A depth camera looks out through the sheet-metal front of an outdoor rover. This part holds it, frames its view and covers the cut-out. Datum: centre of the cut-out on the sheet's outer face.
- Sheet 3 thick, cut-out 104 × 40, M5 nuts behind it at 71 to each side.
- Camera 90 × 25 with its corners rounded at 2, and 25 deep, with two M3 threads in its back, 22.5 to each side of the middle, 6 deep. Its lead leaves from the middle of the back.
- The camera's glass must sit behind the part's front, with the view opening outwards.
- The camera goes in from the front.
- Rain, mud and sun; no load beyond the camera's 75 g.
- 20 a year.

Pocket, plug and frame in one piece, at 20 a year, call for printing in PA12; a mould would never pay.

The plug is 102 × 38, 1 clear of the cut-out all round. The pocket leaves 0.4 round the camera and walls of 5.6 and 6.1. Its floor is 4 thick, with two holes for the M3 screws and a 14 hole for the lead.

The frame stands 14 proud, so the camera's glass lies 3 behind the front. The opening flares at 45° over those 3 mm to keep the edges out of view.

Outside, the frame is 166 × 74 with cut corners and sides that lean in 8°. It overlaps the cut-out by 31 at the ends, where the screws are, and by 17 above and below. The M5 heads sink into 5 deep pockets and bear on 9 of plastic.

The model, in CadQuery:

```python
"""Camera bezel."""

import cadquery as cq

BEZEL = (166, 74)
CLEAR = {3: 3.4, 4: 4.5, 5: 5.5, 6: 6.6, 8: 9, 10: 11, 12: 13.5, 16: 17.5}


def panel(width, height, radius):
    return cq.Sketch().rect(width, height).vertices().fillet(radius).reset()


BEZEL_SCREWS = [(-71, 0), (71, 0)]
CAMERA, CAMERA_BACK, CAMERA_SCREWS = (90, 25, 25), -14, [(-22.5, 0), (22.5, 0)]

(u, v), cut = (size / 2 for size in BEZEL), 19
points = [(s * a, s * b) for s in (1, -1) for a, b in ((u - cut, -v), (u, cut - v), (u, v - cut), (u - cut, v))]
front = cq.Sketch().polygon([*points, points[0]]).vertices().fillet(5).reset()

housing = cq.Workplane("XY").placeSketch(panel(102, 38, 3)).extrude(CAMERA_BACK - 4)
pocket = (
    cq.Workplane("XY", origin=(0, 0, CAMERA_BACK))
    .placeSketch(panel(CAMERA[0] + 0.8, CAMERA[1] + 0.8, 2))
    .extrude(30)
)
flare = (
    cq.Workplane("XY", origin=(0, 0, 14))
    .placeSketch(
        panel(CAMERA[0] + 12, CAMERA[1] + 12, 3),
        cq.Sketch().rect(CAMERA[0] + 6, CAMERA[1] + 6).moved(cq.Location(cq.Vector(0, 0, -3))),
    )
    .loft()
)

bezel = (
    cq.Workplane("XY")
    .placeSketch(front)
    .extrude(14, taper=8)
    .union(housing)
    .cut(pocket)
    .cut(flare)
)
bezel = (
    bezel.faces("<Z")
    .workplane(origin=(0, 0, 0))
    .pushPoints(CAMERA_SCREWS)
    .hole(CLEAR[3], 4)
    .faces("<Z")
    .workplane(origin=(0, 0, 0))
    .hole(14, 4)
    .faces(">Z")
    .workplane(origin=(0, 0, 0))
    .pushPoints(BEZEL_SCREWS)
    .cboreHole(CLEAR[5], 10.5, 5)
)

result = bezel
```
